Design the foot plate of a walking robot: 100 a year, two on each robot, the same for left and right.

Datum: centre of the ankle, z up, toes toward -y. The floor is at z = -53, with 3 mm rubber soles under toe and heel.

- Two ankle brackets stand on the plate at z = -35. They are 40 mm wide and centred on y = -23.5 and 23.5. A post for the push rods stands at y = 59. Each has two M5 threads, 11 mm deep, at x = ±6.
- The shin's ears and covers lie from x = 24 to 42 on both sides, rounded to a 25 mm radius about the ankle's pitch axis. The foot rolls 25° either way beneath them.

The whole robot, 75 kg and 3 kg more in each hand, 795 N in all, can stand on one foot, at its toe or edge. The ankle then gives at most 120 N m in pitch and 60 N m in roll. Use is indoors.

The ankle's torque limits how far the toe may reach: 120 / 795 = 151 mm. I end the foot 130 mm ahead and 88 mm behind. At 90 mm wide it asks 36 N m in roll, within the 60.

The plate fills the height between soles and brackets, 15 mm, and is milled from 7075-T6. On the toe, at most 795 x 0.13 = 103 N m passes the narrow place beside the ankle, 30 mm wide and 13.5 thick: about 115 MPa.

Beside the ankle the plate narrows to 30 mm. At 25° of roll a square edge there would pass the shin's covers by 0.4 mm, and the 1.5 mm chamfer makes that about 1 mm. A waist 36 mm wide would strike them.

Underneath, a 1.5 mm relief between the soles leaves the middle 4.5 mm above the floor. The M5 heads sink 8.5 mm from below, with 6.5 mm of metal left to clamp.

The part in CadQuery (millimetres):

```python
"""Foot."""

import math
import cadquery as cq

ANKLE_Z = 53
CLEARANCE = {2: 2.4, 2.5: 2.9, 3: 3.4, 4: 4.5, 5: 5.5, 6: 6.6, 8: 9}  # ISO 273 medium
COUNTERBORE = {2: 4.3, 2.5: 4.9, 3: 6.2, 4: 7.6, 5: 9.1, 6: 10.8}
HEEL_BALL = cq.Vector(27, 59, -8)
FOOT_TOP = -35
SOLE_T = 3


def both(*half):
    """The corners of one half of an outline, followed by their mirror images."""
    return [*half, *((-p[0], *p[1:]) for p in reversed(half) if p[0])]


def outline(workplane, *corners):
    """A closed polygon through (u, v, corner radius)."""
    points = [cq.Vector(c[0], c[1]) for c in corners]
    for k, (corner, p) in enumerate(zip(corners, points)):
        radius = corner[2]
        a, b = (points[k - 1] - p).normalized(), (points[(k + 1) % len(points)] - p).normalized()
        half = a.getAngle(b) / 2
        start, end = p + a * (radius / math.tan(half)), p + b * (radius / math.tan(half))
        middle = p + (a + b).normalized() * (radius / math.sin(half) - radius)
        workplane = workplane.lineTo(start.x, start.y) if k else workplane.moveTo(start.x, start.y)
        workplane = workplane.threePointArc((middle.x, middle.y), (end.x, end.y))
    return workplane.close()


BRACKET_Y, BRACKET_T, FOOT_BOLTS_X = 19, 9, (-6, 6)
FOOT = both((20, -130, 12), (45, -94, 20), (45, -58, 25), (27, -20, 6), (15, -17, 5), (15, 12, 5), (25, 19, 6), (25, 46, 10), (44, 64, 5), (44, 88, 5))
FOOT_BOLTS = [(x, y) for y in (-BRACKET_Y - BRACKET_T / 2, BRACKET_Y + BRACKET_T / 2, HEEL_BALL.y) for x in FOOT_BOLTS_X]
SOLE_ENDS = ((-140, -62), (66, 100))

under = SOLE_T - ANKLE_Z
base = cq.Workplane("XY", origin=(0, 0, under))

arch_start, arch_end = SOLE_ENDS[0][1], SOLE_ENDS[1][0]
arch = base.center(0, (arch_start + arch_end) / 2).rect(100, arch_end - arch_start).extrude(1.5)
holes = base.pushPoints(FOOT_BOLTS).circle(CLEARANCE[5] / 2).extrude(FOOT_TOP - under)
counterbores = base.pushPoints(FOOT_BOLTS).circle(COUNTERBORE[5] / 2).extrude(8.5)

result = (
    outline(base, *FOOT)
    .extrude(FOOT_TOP - under)
    .faces(">Z")
    .edges()
    .chamfer(1.5)
    .cut(arch)  # arch
    .cut(holes)
    .cut(counterbores)
)
```
